A toy robot has a lit heart behind an opening in its chest. This part covers the opening and lets the picture show clearly.

- The frame in front has a pocket of 38.9 × 24.9 mm, corner radius 2.95 mm, open to the rear.
- From the pocket's shoulder, an opening of 36 × 22 mm, corner radius 1.5 mm, leads forward, centred on the pocket. Its sides are straight for the first 0.5 mm.
- The frame's inner rim stands 1.6 mm in front of the shoulder. Stay behind it.
- Two printed or tinted films lie behind the part. They leave 1.2 mm up to the shoulder, to be filled without rattle.
- The frame is fixed for good after the part is laid in.
- Fingers prod it and cloths wipe it, indoors.
- 30,000 a year.

The part has to be clear, take prodding and stay in without fasteners. I mould it in clear polycarbonate, which is tough, in a polished tool.

The plate is 38.6 × 24.6 mm and 1.2 mm thick, so it fills the depth between films and shoulder and has 0.15 mm of play a side in the pocket. Its edge reaches 1.3 mm behind the frame all round, and that traps it.

To centre the pane more closely, its middle rises another 0.4 mm into the opening, as a pad of 35.8 × 21.8 mm. That leaves 0.1 mm a side at its foot, and the flanks lean in by 10°, so the pad finds the opening by itself. Its face stays 1.2 mm behind the frame's rim, which keeps it off a table top.

The gate goes on the plate's edge, where the frame hides the mark.

The part in CadQuery (millimetres):

```python
"""Chest window."""

import cadquery as cq

EASE = 0.1
WINDOW_W, WINDOW_H, WINDOW_R = 36, 22, 1.5
PANE_LAP = 1.3
PANE_T = 1.2

pane = (
    cq.Workplane("XY")
    .box(WINDOW_W + 2 * PANE_LAP, WINDOW_H + 2 * PANE_LAP, PANE_T, centered=(True, True, False))
    .edges("|Z")
    .fillet(WINDOW_R + PANE_LAP)
)

opening = (
    cq.Sketch()
    .rect(WINDOW_W - 2 * EASE, WINDOW_H - 2 * EASE)
    .vertices()
    .fillet(WINDOW_R - EASE)
    .reset()
)

window = pane.union(
    cq.Workplane("XY", origin=(0, 0, PANE_T)).placeSketch(opening).extrude(0.4, taper=10)
)

result = window
```
